Belly half of a quadcopter's body, for dust and showers; 1,500 a year. Datum: midpoint between the rotors, on the ground, y rearward, mm.
- Meets the upper shell at z 39 on the outline (±19.5, -81.5), (±35, -70), (±35, 98), (±23, 116).
- Goes on from below. Arms with wire blocks cross the sides at (±35, ±45.3), 36° to x, 15.4 wide in front and 17 behind, down to z 15.5.
- Foot screws, M3, at (±22, -60) and (±20, 54), into nuts in a plate at z 16.5, whose holes for them are 4.2 across. Feet 15 across bear at z 12; one may take 150 N.
- Payload posts, 6.4 across, at (±25, ±20).
- A 33 mm gimbal neck leaves the nose at z 36 and moves 1 mm.
- A 25 mm square fan at (0, 62, 27) blows rearward. It stands in a plate whose underside is at z 26. Leads run past it along y, at x -17 to -13 and z 19.9 to 23.7.
- Memory card in the tail, z 19. USB plug at (-35, 0, 41.8).

This is a deep tray with many openings, so I mould it in PC-ABS with 1.3 mm walls and 1° of draft. Only the tail's openings need a slide: the card window, the peg hole for its cover and three louvres.

The gates for the arms and the nose hole are open at the top, so the tray slips up round a finished frame. The nose hole is 36 mm across, which leaves 1.5 mm round the neck.

A landing must not bend the thin belly. Two concentric rings stand over each foot and touch the frame plate: 150 N on about 35 mm² of contact is 4.3 MPa.

A 0.8 mm baffle at y 66 keeps the fan from drawing back its own air. Two rows of 16 x 2.2 mm belly slots lie ahead of it and two behind, and they also drain the body. At the seam a 0.6 mm lip stands up inside the upper shell, so water running down the side passes outside it. The lip is notched for the USB plug.

CAD program (build123d, mm):

```python
"""Lower shell."""

import functools
import math
from build123d import *

UP = (Align.CENTER, Align.CENTER, Align.MIN)
DRAFT = 1
WALL = 1.3
M3_CLEAR = 3.4
PRESS_NUT_H = 1.5
MOTOR_X, MOTOR_Y = 164, 139
ARM_ANGLE = 36
ARM_T = 7.5
BOTTOM_Z = 16.5
BOTTOM_T = 2
MIDDLE_T = 2
ARM_Z = BOTTOM_Z + BOTTOM_T
MIDDLE_Z = ARM_Z + ARM_T
FLOOR_Z = MIDDLE_Z + MIDDLE_T


def pair(x, y):
    return [(-x, y), (x, y)]


PAYLOAD_AT = pair(25, -20) + pair(25, 20)
POST_CLEAR = 7
FOOT_AT = pair(22, -60) + pair(20, 54)
ROTORS = {"front right": (-1, -1, 1, 87), "front left": (1, -1, -1, 93), "rear left": (1, 1, 1, 147), "rear right": (-1, 1, -1, 33)}
BLOCK_FROM = 148.5
BLOCK_TO = 172
BLOCK_HALF = {"front": 7.7, "rear": 8.5}
SKIRT_Z = ARM_Z - 3
BELLY_Z, SEAM_Z, SEAM_GAP = 12, 39, 0.3
LAP_H, LAP_PLAY = 1.5, 0.1  # the upper shell's rim laps over a lip of the lower one
BODY_HALF, NOSE_Y, NOSE_HALF, CHEEK_Y = 35, -81.5, 19.5, -70
HIP_Y, TAIL_Y, TAIL_HALF = 98, 116, 23
BODY_R, BELLY_R = 5, 3
NOSE_HOLE = 36
GATE_PLAY = 0.2
GATE_LEAN = 2.2
VENT_Y, VENTS, VENT_PITCH, VENT_W, VENT_L = (0, 46, 82, 102), 7, 4, 2.2, 16  # air comes in ahead of the fan and leaves behind it
LOUVRE_Z, LOUVRE_L = (29.5, 32.5, 35.5), 32
PORT_W, PORT_H, PORT_R, PORT_PEG, PEG_D = 16, 7.5, 1.2, (-16, -2.65), 2  # windows for USB-C and microSD, and their covers' pegs
PORT_LEAN = 3
GROMMET_FLANGE = 2.5
BOARD_T = 1.6
GROMMET_H = 2 * GROMMET_FLANGE + BOARD_T
ESC_Z = FLOOR_Z + PRESS_NUT_H + GROMMET_FLANGE
FLIGHT_Z = ESC_Z + GROMMET_H
FLIGHT_HALF, FLIGHT_FRONT, FLIGHT_REAR = 23, -40, 21
FLIGHT_PLUGS = {"speed controller": (FLIGHT_HALF, 0), "USB": (-FLIGHT_HALF, 0), "video": (-5, FLIGHT_REAR), "receiver": (5.5, FLIGHT_REAR),
                "satellite": (12, FLIGHT_FRONT), "gimbal": (-1, FLIGHT_FRONT), "buzzer": (-12, FLIGHT_FRONT)}
USB_Z, CARD_Z = FLIGHT_Z + BOARD_T + 1.6, MIDDLE_Z - 7
FAN_SIDE = 25
BAFFLE_Y = 66
FAN_Z = MIDDLE_Z + MIDDLE_T / 2
GIMBAL_Z = 36


def polar(radius, degrees):
    return radius * math.cos(math.radians(degrees)), radius * math.sin(math.radians(degrees))


def both_sides(half):
    """A closed outline from the corners of its +x half."""
    return half + [(-x, y) for x, y in reversed(half)]


def arm_place(sx, sy, z=0):
    """The origin on a motor's axis, with x along the arm toward the body."""
    return Location((sx * MOTOR_X, sy * MOTOR_Y, z), (0, 0, 90 + 90 * sx + sx * sy * ARM_ANGLE))


def across(y):
    """The plane at y, with its own x and y along x and z; it faces the nose."""
    return Plane.XZ.offset(-y)


def body_plan(inset):
    with BuildSketch() as plan:
        Polygon(*both_sides([(NOSE_HALF, NOSE_Y), (BODY_HALF, CHEEK_Y), (BODY_HALF, HIP_Y), (TAIL_HALF, TAIL_Y)]), align=None)
        if inset:
            offset(amount=-inset, kind=Kind.INTERSECTION)
        fillet(plan.vertices(), BODY_R - inset)
    return plan.face()


@functools.cache
def lower_body(inset=0.0):
    with BuildPart() as body:
        extrude(Pos(0, 0, SEAM_Z) * body_plan(inset), amount=-(SEAM_Z - BELLY_Z - inset), taper=DRAFT)
        fillet(body.edges().group_by(Axis.Z)[0], BELLY_R - inset)
    return body.part


def arm_gates():
    """Where the arms and their root blocks pass the side walls: open upward."""
    with BuildPart() as gates:
        for sx, sy, *_ in ROTORS.values():
            half = BLOCK_HALF["rear" if sy > 0 else "front"] + GATE_PLAY
            with BuildSketch(Plane(arm_place(sx, sy) * Plane.YZ.offset(BLOCK_FROM).location)):
                Polygon(*both_sides([(half, SKIRT_Z - 0.3), (half + polar(30, GATE_LEAN)[1], SKIRT_Z + 30)]), align=None)
            extrude(amount=BLOCK_TO - BLOCK_FROM)
    return gates.part


def nose_gate(lower):
    """The roll housing's hole, half in each shell."""
    with BuildPart() as gate:
        with BuildSketch(across(NOSE_Y - 3)):
            with Locations((0, GIMBAL_Z)):
                Circle(NOSE_HOLE / 2)
                if lower:
                    Trapezoid(NOSE_HOLE, 10, 90 + 3, align=(Align.CENTER, Align.MIN))
        extrude(amount=-7)
    return gate.part


def vent_places():
    return [(VENT_PITCH * (k - (VENTS - 1) / 2), y) for y in VENT_Y for k in range(VENTS)]


def usb_window(lower):
    """Takes the body of a USB-C plug. It lies across the seam, as does the hole for its cover's peg."""
    with BuildPart() as window:
        with BuildSketch(Plane((-BODY_HALF - 3, FLIGHT_PLUGS["USB"][1], USB_Z), x_dir=(0, -1, 0), z_dir=(-1, 0, 0))) as outline:
            Trapezoid(PORT_W + 0.4, PORT_H, 90 + PORT_LEAN if lower else 90 - PORT_LEAN)
            fillet(outline.vertices(), PORT_R)
            with Locations(PORT_PEG):
                Circle(PEG_D / 2)
                if lower:
                    Rectangle(PEG_D, 2 * LAP_H, align=(Align.CENTER, Align.MIN))
        extrude(amount=-6)
    return window.part


def tail_openings():
    """The card's window, the hole for its cover's peg, and the louvres."""
    with BuildPart() as openings:
        with BuildSketch(Plane((0, TAIL_Y + 1, 0), x_dir=(-1, 0, 0), z_dir=(0, 1, 0))):
            with Locations((0, CARD_Z)):
                RectangleRounded(PORT_W, PORT_H, PORT_R)
                with Locations(PORT_PEG):
                    Circle(PEG_D / 2)
            with Locations([(0, z) for z in LOUVRE_Z]):
                SlotOverall(LOUVRE_L, 1.6)
        extrude(amount=-WALL - 2)
    return openings.part


def baffle(root_z, tip_z, notch):
    """A wall across a shell, which keeps the fan from drawing back its own air; notch is its opening as (x, z) corners."""
    with BuildPart() as wall:
        with BuildSketch(Plane.XY.offset(tip_z)):
            with Locations((0, BAFFLE_Y)):
                Rectangle(2 * (BODY_HALF - WALL + 0.1), 0.8)
        extrude(amount=root_z - tip_z, taper=-DRAFT / 2)
        with BuildSketch(across(BAFFLE_Y)):
            Polygon(*notch, align=None)
        extrude(amount=1, both=True, mode=Mode.SUBTRACT)
    return wall.part


@functools.cache
def make_lower_shell():
    half, sill = FAN_SIDE / 2 + 0.3, FAN_Z - FAN_SIDE / 2 - 0.3
    notch = [(half, sill), (half + 0.3, FLOOR_Z), (-half - 5.3, FLOOR_Z), (-half - 5, MIDDLE_Z - 7), (-half - 0.1, MIDDLE_Z - 7), (-half, sill)]
    with BuildPart() as shell:
        add(lower_body())
        add(lower_body(WALL), mode=Mode.SUBTRACT)
        with BuildSketch(Plane.XY.offset(SEAM_Z)):
            add(body_plan((WALL + LAP_PLAY) / 2))
            add(body_plan(WALL), mode=Mode.SUBTRACT)
        extrude(amount=SEAM_GAP + LAP_H)
        add([arm_gates(), nose_gate(True), usb_window(True), tail_openings()], mode=Mode.SUBTRACT)
        add(baffle(BELLY_Z + WALL / 2, MIDDLE_Z - 0.3, notch) & lower_body(WALL / 2))
        with BuildSketch(Plane.XY.offset(BELLY_Z + WALL)):  # rings that pass a landing from each foot to the bottom plate
            with Locations(FOOT_AT):
                Circle(5.2)
                Circle(4.2, mode=Mode.SUBTRACT)
                Circle(M3_CLEAR / 2 + 1)
        extrude(amount=BOTTOM_Z - BELLY_Z - WALL, taper=DRAFT)
        with Locations([(x, y, BELLY_Z) for x, y in FOOT_AT]):
            Cylinder(M3_CLEAR / 2, BOTTOM_Z - BELLY_Z, align=UP, mode=Mode.SUBTRACT)
        with BuildSketch(Plane.XY.offset(BELLY_Z)):  # cooling slots, which also drain the body, and the payload posts
            with Locations(vent_places()):
                SlotOverall(VENT_L, VENT_W, rotation=90)
            with Locations(PAYLOAD_AT):
                Circle(POST_CLEAR / 2)
        extrude(amount=WALL, mode=Mode.SUBTRACT)
    return shell.part


result = make_lower_shell()
```
